On a servo motor's shaft, ground to 24.04 mm, this piece carries the magnets and closes the magnetic path between poles, each of which brings about 1.3 mWb. The magnets are arcs with an inside radius of 20.05 mm, 4 mm thick, 25 mm long and 50 degrees wide, six to a row at 60 degrees; three rows fill 76 mm, spaced 25.5 mm, and each is turned 6.67 degrees from the last, angles that must be held while the adhesive sets. Peak torque is 21 N m at up to 140 C, and the yearly need is 3,000.

The flux has to pass from pole to pole under the magnets, so the sleeve is magnetic steel, S355. It is 40 mm outside, which leaves 0.05 mm for adhesive, and the 8 mm wall carries half a pole's flux at 0.65 mWb / (8 × 76 mm²) = 1.1 T.

The bore is 24.00 mm, so it shrinks onto the shaft with 0.04 mm of interference. That gives about 110 MPa of pressure and a grip of several hundred N m, far above 21, with no key to upset the balance.

To hold the angles, I drill 18 holes for 3 mm spring pins, one in each gap between magnets. The gap is 10 degrees, about 3.5 mm, so a pin fits with little to spare. The holes are 3.5 mm deep and leave over 3 mm of wall under the drill point. Sleeves are turned from thick tube and drilled in a jig.

CAD program (build123d, mm):

```python
"""Rotor sleeve. z = 0 is its rear face."""

import math
from build123d import *

LEAD_IN = 0.5
EDGE_BREAK = 0.3
STACK_AT = -48
LAMINATION_THICK, LAMINATIONS = 0.5, 152
STACK_LONG = LAMINATIONS * LAMINATION_THICK
SLOTS, POLES = 18, 6
SLOT_PITCH = 360 / SLOTS
SLEEVE_SEAT_D = 24
SLEEVE_D, SLEEVE_AT = 40, STACK_AT - STACK_LONG
MAGNET_LONG = 25
MAGNET_ARC = 50
MAGNET_ROWS = 3
BOND_LINE = 0.05
PIN_D = 3
PIN_DEEP = 3.5


def slope(angle):
    return math.tan(math.radians(angle))


MAGNET_PLACES = [(STACK_AT - MAGNET_LONG - row * (STACK_LONG - MAGNET_LONG) / (MAGNET_ROWS - 1), 360 / POLES * pole + row * SLOT_PITCH / MAGNET_ROWS) for row in range(MAGNET_ROWS) for pole in range(POLES)]
PIN_PLACES = [(at + MAGNET_LONG / 2, angle - (360 / POLES - MAGNET_ARC) / 2) for at, angle in MAGNET_PLACES]


def chamfered(corners):
    """The points of a half section whose corners are (r, z), or (r, z, chamfer)."""
    points = []
    for k, (r, z, *size) in enumerate(corners):
        if not any(size):
            points.append((r, z))
            continue
        for other in (corners[k - 1], corners[(k + 1) % len(corners)]):
            share = size[0] / math.dist((r, z), other[:2])
            points.append((r + (other[0] - r) * share, z + (other[1] - z) * share))
    return points


def half_section(corners):
    """The sketch that is revolved about z."""
    with BuildSketch(Plane.XZ) as section:
        with BuildLine():
            Polyline(*chamfered(corners), close=True)
        make_face()
    return section.sketch


def ring_section(bore, outside, thick, edge=EDGE_BREAK):
    return half_section([(bore / 2, 0, edge), (outside / 2, 0, edge), (outside / 2, thick, edge), (bore / 2, thick, edge)])


def drilled_section(d, deep, thread=0.0, thread_deep=0.0, point=140):
    """A blind hole down from z = 0 with its drill point, its thread at the major diameter and a chamfered mouth."""
    mouth = (thread or d) / 2
    steps = [(mouth, -thread_deep), (d / 2, -thread_deep)] if thread else []
    return half_section([(0, 0), (mouth + EDGE_BREAK, 0), (mouth, -EDGE_BREAK), *steps, (d / 2, -deep), (0, -deep - d / 2 / slope(point / 2))])


def blind_hole(*sizes, **more):
    with BuildPart() as hole:
        revolve(drilled_section(*sizes, **more), Axis.Z)
    return hole.part


with BuildPart() as sleeve:
    revolve(ring_section(SLEEVE_SEAT_D, SLEEVE_D, STACK_LONG, LEAD_IN), Axis.Z)
    with Locations(*[Rot(Z=angle) * Pos(SLEEVE_D / 2 + BOND_LINE, 0, at - SLEEVE_AT) * Rot(Y=90) for at, angle in PIN_PLACES]):
        add(blind_hole(PIN_D, PIN_DEEP + BOND_LINE, point=118), mode=Mode.SUBTRACT)

result = sleeve.part
```
